Rear right access door of a site machine, over a battery and the vacuum pump. Coordinates in mm: x rearward, y right, z up from the floor.

- It continues a fixed cover ending at x = 1098.5, whose inner faces are: side y = 360, roof z = 753, with a chamfer from (y 360, z 700) to (310, 753).
- Hinges: M5 screws at x = 1113, z = 475, 505, 645 and 675; axis at y = 368; opens 110 degrees.
- A 330 mm bearing, centred on x = 1000, y = 0, passes through the roof.
- Inside: a plate at x = 1620 to 1625, out to y = 255; a deck at z = 588 behind x = 1343.
- Side panel below, outer face y = 360, top z = 465: lap it against rain.
- A fixed centre cap reaches y = 61.
- Cables leave rearward at z = 625, y = 85 and 112.
- Handle: two M5 screws, 94 apart. Rear latch keeper: two M5, 24 apart, near y = 153.
- Stay within x = 1700. 100 a year.

At 100 a year a folded sheet door needs no mould. It is one blank of 2 mm DC01, laser-cut, folded into seven facets and powder coated: roof, three chamfers, two side walls and the rear wall. The corners meet as close butt seams.

The side runs straight to x = 1345, then tapers to y = 260 at x = 1685, which clears the inner plate's edge by about 22 mm. The side wall ends at z = 435 and so laps the panel by 30 mm. Behind it the edge rises to 590, just above the deck. The rear wall's edge climbs to 648 toward the middle and lets the cables out.

A 338 mm arc in the roof leaves 4 mm round the bearing. The hinge holes are 6.4 mm for self-clinching M5 nuts, as 2 mm sheet holds no useful thread. Handle and keeper sit on the chamfers, in 5.5 mm holes, screwed from inside.

CAD program (build123d, mm):

```python
"""Right door."""

import math
from build123d import *

BODY_Y = 360
DECK_TOP = 753
TAIL_TOP = 588
COVER_T = 2
EAVES_Z = 700
ROOF_Y = 310
DOOR_SEAM = 1100
DOOR_CORNER = 1345
DOOR_END = (1685, 260)
CAP_Y = 61
DOOR_ARCH = [(235, TAIL_TOP + 2), (130, 648), (CAP_Y + 3, 648)]  # the trimmed lower edge of a door's rear face
DOOR_HINGE_Z = (490, 660)
HINGE_HOLES = [(x, y) for x in (-13, 13) for y in (-15, 15)]
HANDLE_PITCH = 94
LATCH_PITCH = 24
KEEPER_HOLES = [(-LATCH_PITCH / 2, 0), (LATCH_PITCH / 2, 0)]
CLINCH_HOLE = 6.4  # for M5 self-clinching nuts
SLEW_X = 1000
RING_D = 330
CUT = Mode.SUBTRACT
SIDE = Plane.XZ


def bearing_to(a, b):
    return math.degrees(math.atan2(b[1] - a[1], b[0] - a[0]))


def shifted(points, by):
    return [(u + by[0], v + by[1]) for u, v in points]


def both_sides(*half, axis=0):
    """The corners of one half, followed by their mirror image; axis is the coordinate that changes sign."""
    return [*half, *(tuple(-v if k == axis else v for k, v in enumerate(c)) for c in reversed(half))]


def disc(d, *centres):
    with BuildSketch() as s:
        with Locations(*(centres or [(0, 0)])):
            Circle(d / 2)
    return s.sketch


def window(plane, sketch, depth=3000):
    """Cuts the sketch to that depth on both sides of its plane."""
    extrude(plane * sketch, depth, both=True, mode=CUT)


def holes(plane, d, centres, depth=3000):
    window(plane, disc(d, *centres), depth)


def shared_edge(one, other):
    """The stretch of border that two facets have in common: its ends in the first one's direction, or None."""
    for a, b in zip(one, one[1:] + one[:1]):
        way = (b - a).normalized()
        for p, q in zip(other, other[1:] + other[:1]):
            if max((v - a).cross(way).length for v in (p, q)) < 1e-4:
                low, high = sorted((v - a).dot(way) for v in (p, q))
                low, high = max(low, 0), min(high, (b - a).length)
                if high - low > 1:
                    return a + way * low, a + way * high


def fold(t, r, metal_side, *facets):
    """Folded sheet from the sharp-cornered facets of one of its faces. The metal lies toward metal_side of the first facet.
    Each later facet is bent, with inner radius r, from the earlier one with which it shares the longest edge; other shared edges are open seams."""
    facets = [[Vector(p) for p in f] for f in facets]

    def normal(f):
        return sum((a.cross(b) for a, b in zip(f, f[1:] + f[:1])), Vector()).normalized()

    def trim(k, a, b, depth, relief):
        way = (b - a).normalized()
        inward, ends = normal(facets[k]).cross(way), []
        for end, out in ((a, -way), (b, way)):
            runs_on = Face(Wire.make_polygon(facets[k])).is_inside(end + out * 0.5 + inward * 0.001, 1e-5)
            ends.append(end + out * (t if runs_on else 8 * depth))
            if runs_on and relief:
                notch = [end - inward, end + out * t - inward, end + out * t + inward * (depth + t), end + inward * (depth + t)]
                flats[k] = flats[k].cut(Face(Wire.make_polygon(notch))).face()
        strip = [ends[0] - inward * 0.01, ends[1] - inward * 0.01, ends[1] + inward * depth, ends[0] + inward * depth]
        flats[k] = flats[k].cut(Face(Wire.make_polygon(strip))).face()

    if normal(facets[0]).dot(Vector(metal_side)) < 0:
        facets[0].reverse()
    bends, seams = [], []
    for k in range(1, len(facets)):
        edges = sorted(((j, *e) for j in range(k) if (e := shared_edge(facets[j], facets[k]))), key=lambda e: -(e[2] - e[1]).length)
        j, a, b = edges[0]
        p, q = shared_edge(facets[k], facets[j])
        if (q - p).dot(b - a) > 0:
            facets[k].reverse()
        bends.append((j, k, a, b))
        seams += [(i, k, p, q) for i, p, q in edges[1:]]
    flats, arcs = [Face(Wire.make_polygon(f)) for f in facets], []
    for j, k, a, b in bends:
        angle = normal(facets[j]).get_signed_angle(normal(facets[k]), (b - a).normalized())
        setback = (r if angle > 0 else r + t) * math.tan(math.radians(abs(angle)) / 2)
        trim(j, a, b, setback, True)
        trim(k, b, a, setback, True)
        arcs.append((angle, setback))
    for j, k, a, b in seams:
        trim(j, a, b, 0.3, False)
        trim(k, b, a, 0.3, False)
    solids = [Solid.extrude(flat, normal(f) * t) for f, flat in zip(facets, flats)]
    for (j, k, a, b), (angle, setback) in zip(bends, arcs):
        way, up = (b - a).normalized(), normal(facets[j])
        starts = [a + up.cross(way) * setback, a - normal(facets[k]).cross(way) * setback]
        spans = [[(Vector(v) - p).dot(way) for v in flats[i].vertices() if (Vector(v) - p).cross(way).length < 1e-4] for i, p in zip((j, k), starts)]
        low, high = max(min(s) for s in spans), min(max(s) for s in spans)
        p, q = starts[0] + way * low, starts[0] + way * high
        axis = Axis(p - up * r, way) if angle > 0 else Axis(p + up * (r + t), -way)
        solids.append(Solid.revolve(Face(Wire.make_polygon([p, q, q + up * t, p + up * t])), abs(angle), axis))
    add(solids[0].fuse(*solids[1:], tol=1e-4).clean())


def handed(facets, hand):
    return [[(x, hand * y, z) for x, y, z in f] for f in facets]


def hinge_holes(x, heights):
    return [h for v in heights for h in shifted(HINGE_HOLES, (x, v))]


def door_plan():
    """Corners of a rear door at the eaves, and where its roof begins."""
    eaves, inset = [(DOOR_SEAM + 1.5, BODY_Y), (DOOR_CORNER, BODY_Y), DOOR_END, (DOOR_END[0], CAP_Y + 3)], BODY_Y - ROOF_Y
    turn = math.radians(-bearing_to(eaves[1], eaves[2]))
    roof = [(eaves[0][0], ROOF_Y), (DOOR_CORNER - inset * math.tan(turn / 2), ROOF_Y),
            (DOOR_END[0] - inset, DOOR_END[1] - inset * math.tan(math.pi / 4 - turn / 2)), (DOOR_END[0] - inset, eaves[3][1])]
    return eaves, roof


def on_chamfer(k, hand):
    """The middle of the outer face of a door's k-th chamfer."""
    eaves, roof = door_plan()
    a, b, c, d = (Vector(x, hand * y, z) for (x, y), z in ((eaves[k], EAVES_Z), (eaves[k + 1], EAVES_Z), (roof[k + 1], DECK_TOP), (roof[k], DECK_TOP)))
    out = (b - a).cross(d - a).normalized() * -hand
    return Plane((a + b + c + d) / 4 + out * COVER_T, x_dir=b - a, z_dir=out)


hand = 1

eaves, roof = door_plan()
low = DOOR_ARCH[0][1]
top = [(*c, DECK_TOP) for c in (*roof, (roof[0][0], roof[3][1]))]
chamfers = [[(*roof[k], DECK_TOP), (*roof[k + 1], DECK_TOP), (*eaves[k + 1], EAVES_Z), (*eaves[k], EAVES_Z)] for k in range(3)]
walls = [[(*eaves[k], EAVES_Z), (*eaves[k + 1], EAVES_Z), (*eaves[k + 1], z), (*eaves[k], z)] for k, z in ((0, 435), (1, low))]
rear = [(DOOR_END[0], y, z) for y, z in ((DOOR_END[1], EAVES_Z), (DOOR_END[1], low), *DOOR_ARCH, (eaves[3][1], EAVES_Z))]
with BuildPart() as p:  # the corners are close butt seams
    fold(COVER_T, COVER_T, (0, 0, 1), *handed([top, *chamfers, *walls, rear], hand))
    holes(Plane.XY, RING_D + 8, [(SLEW_X, 0)])
    holes(SIDE, CLINCH_HOLE, hinge_holes(DOOR_SEAM, DOOR_HINGE_Z))
    holes(on_chamfer(1, hand), 5.5, both_sides((HANDLE_PITCH / 2, 0)), 5)
    holes(on_chamfer(2, hand), 5.5, KEEPER_HOLES, 5)

result = p.part
```
